The coiled lead of a hand pendant needs somewhere to hang on the side of a robot's cabinet, so that it doesn't trail on the floor.

- Lead: the coil is 14 mm across, and must not be bent to less than 20 mm inside radius. It hangs over the part in one loop and must not slip off while the robot drives.
- Cabinet: upright sheet, 1.5 mm thick, with one 6.6 mm hole. An M6 × 16 screw comes from inside.
- Load: a 100 N tug downward on the lead.
- The lead's jacket rubs here every day.
- Warm, damp air.
- 50 a year.

The lead's 20 mm inside radius sets the diameter: a round peg of 40 mm. Its seat is 19 mm long, which takes the 14 mm coil with some room, and a rim 5 mm high and 3 mm thick keeps the loop from walking off. The coil's middle lies 7 mm above the seat, 2 mm higher than the rim, so the coil leans on the rim's inner edge, and a sharp corner there would wear the jacket. Both edges of the rim are therefore rounded to a 1 mm radius.

I turn it from acetal bar. The plastic is smooth against the jacket, needs no coating that could wear through, and doesn't corrode. At 50 a year a mould would never pay.

One screw is enough, because the broad foot does the work. A 100 N tug at the middle of the seat tips the peg by 0.95 N m, and over the foot's 20 mm radius the screw sees only about 48 N. The M6 thread is 16 mm deep; the screw uses 14.5 mm of it after passing the sheet. The thread ends inside the peg, so the outer face stays closed.

The part in FreeCAD (millimetres):

```python
"""Lead peg. The pendant's coiled lead hangs over it."""

import FreeCAD as App
import Part
from FreeCAD import Vector

Z = Vector(0, 0, 1)
PITCH = {3: 0.5, 4: 0.7, 5: 0.8, 6: 1.0, 8: 1.25, 10: 1.5}  # ISO metric coarse
PEG_D = 40
PEG_L = 22


def tap(shape, d, points, depth, out=Z):
    """Blind threads, with three pitches of core hole under them."""
    for point in points:
        shape = shape.cut(Part.makeCylinder(d / 2, depth, Vector(*point), -out))
        core = round(d - PITCH[d], 1) / 2
        shape = shape.cut(Part.makeCylinder(core, depth + 3 * PITCH[d], Vector(*point), -out))
    return shape


r = PEG_D / 2
peg = Part.makeCylinder(r, PEG_L - 3)
peg = peg.fuse(Part.makeCylinder(r + 5, 3, Vector(0, 0, PEG_L - 3))).removeSplitter()
rim = [e for e in peg.Edges if isinstance(e.Curve, Part.Circle) and e.Curve.Radius > r + 1]
peg = peg.makeFillet(1, rim)  # both edges of the rim, on which the coil leans
peg = tap(peg, 6, [(0, 0, 0)], 16, -Z)

result = peg
Part.show(result)
```
